- Raises and lowers a wafer stage by 50 mm, turned by hand, and must hold it at any height without a brake.
- Datum: the upper face of the lower bearing, z 0, z up.
- Bearings: two of 8 x 16 x 5 with inner rings 10.6 outside, at z -5 to 0 and z 87 to 92.
- Nut: bronze, 18 long, in a 16 mm bore of the carriage. It travels between z 15 and 83, and its thread will follow this part's. The lower end must pass through it in assembly.
- Hand wheel: bore 8.05, from z 103 to 123, with an M4 set screw at z 108.5 and a crank at 29 mm radius.
- Air pulls the carriage down with 165 N, and its weight adds about 30 N. The crank should need less than 10 N, and the stroke at most 40 turns.
- It runs in ordinary air, greased.
- 30 a year.

The size follows from the bearings. The thread must be larger than their 8 mm bore to form a shoulder, and smaller than 10.6 so that it touches only the turning ring. M10 fits.

Its 1.5 pitch makes 50 mm in 33 turns. The thread climbs at 3°, so it holds by itself while friction stays above about 0.05. With 0.15, raising takes 195 N x 4.5 x 0.23 = 200 N·mm, or 7 N at the crank; the guides' friction comes on top and may use up the rest of the 10 N, which needs a test.

The thread fills the whole 87 mm between the bearings. Both ends are 8 across. The lower one is 5 long and slips through the nut, whose thread is about 8.4 inside. The upper one carries bearing and wheel and ends at z 127. A flat from z 104 to 113 takes the wheel's set screw, so that it can't slip round.

303 turns cleanly, which gives a smooth thread.

The model, in FreeCAD:

```python
"""Lift screw, z up. The brief's z 0, the upper face of the lower bearing, lies at z 82 here."""

import FreeCAD as App
import Part
from FreeCAD import Vector

CF_GAP = 0.7
SCREW_FLAT = 3.2
NECK_TOP = 55.3
LIFT_BASE_Z, LIFT_BASE_T, BELLOWS_H, CARRIAGE_T, LIFT = NECK_TOP + CF_GAP, 26, 20, 13, 50
BELLOWS_Z = LIFT_BASE_Z + LIFT_BASE_T
CARRIAGE_Z = BELLOWS_Z + BELLOWS_H
DRIVE_Z = CARRIAGE_Z + CARRIAGE_T
BUSH_COLLAR, YOKE_BLOCK_T = 4, 15
YOKE_BLOCK_Z = DRIVE_Z + BUSH_COLLAR + LIFT
LEAD_D = 10
WHEEL_Z = YOKE_BLOCK_Z + YOKE_BLOCK_T + 1


def rod(d, z0, z1):
    return Part.makeCylinder(d / 2, z1 - z0, Vector(0, 0, z0))


def taper(d0, d1, z0, z1):
    return Part.makeCone(d0 / 2, d1 / 2, z1 - z0, Vector(0, 0, z0))


screw = taper(7.4, 8, BELLOWS_Z - 5, BELLOWS_Z - 4.5).multiFuse([
    rod(8, BELLOWS_Z - 4.5, BELLOWS_Z),
    rod(LEAD_D, BELLOWS_Z, YOKE_BLOCK_Z),
    rod(8, YOKE_BLOCK_Z, WHEEL_Z + 23.5),
    taper(8, 7, WHEEL_Z + 23.5, WHEEL_Z + 24),
]).removeSplitter()
screw = screw.cut(Part.makeBox(10, 5 - SCREW_FLAT, 9, Vector(-5, -5, WHEEL_Z + 1)))

result = screw
Part.show(result)
```
